This ring joins a bellows to a valve's clamped bonnet joint and is part of the pressure wall. Datum is its lower face, which rests on a flat metal gasket 16.2 mm inside and 18.6 mm outside.

It sits in a 19 mm recess whose rim is 1.5 mm above datum. A bonnet presses down on it with 14 to 27 kN and must stay about 0.5 mm clear of that rim. The bonnet's foot has a 14.5 mm bore, 11 mm deep. The bellows is 12 mm outside and moves 1.8 mm axially. Its plain upper cuff ends 12.5 mm above datum and must be joined there gas-tight. Its wall is four plies of 0.08 mm 316L. A rotating cup comes down to 12.8 mm above datum. Gas at 69 bar fills the space between ring and bellows, with air outside the ring. Build quantity is 5,000 a year.

The ring is welded to thin 316L, so it is 316L too, turned from bar and passivated after welding.

The flange is 18.9 mm across and 2 mm thick. That stands 0.5 mm above the recess rim, which gives the bonnet its clearance. Bonnet, flange and gasket lie in line, so the clamp force passes straight through.

A 14.4 mm collar rises into the bonnet's bore. Its own bore is 12.8 mm, which leaves 0.4 mm round the moving bellows and a 0.8 mm wall. Hoop stress is 6.9 × 12.8 / 1.6 = 55 MPa.

At the top the bore narrows to 12.04 mm for 1.2 mm, a close fit on the cuff, with a 0.7 mm coned lead-in so that the plies are not caught. The last 0.6 mm is turned down to 13 mm outside. That leaves a lip about 0.5 mm thick, close to the cuff's 0.32 mm, so both edges melt together.

The model, in CadQuery:

```python
"""Weld ring."""

import cadquery as cq

RECESS_D = 19
RING_D, RING_T, RING_BORE, RING_H = RECESS_D - 0.1, 2, 12.8, 12.5
COLLAR_D, LIP_D, LIP_H, CUFF_L, CUFF_PLAY, CUFF_LEAD = 14.4, 13, 0.6, 1.2, 0.04, 0.7
BELLOWS_D = 12


def half(*steps):
    """Half section of a round piece, from (diameter, height) corners."""
    return cq.Workplane("XZ").polyline([(d / 2, z) for d, z in steps]).close()


seat = BELLOWS_D + CUFF_PLAY
ring = half(
    (RING_BORE, 0), (RING_D, 0), (RING_D, RING_T), (COLLAR_D, RING_T), (COLLAR_D, RING_H - LIP_H), (LIP_D, RING_H - LIP_H),
    (LIP_D, RING_H), (seat, RING_H), (seat, RING_H - CUFF_L), (RING_BORE, RING_H - CUFF_L - CUFF_LEAD),
).revolve(360, (0, 0, 0), (0, 1, 0))

result = ring
```
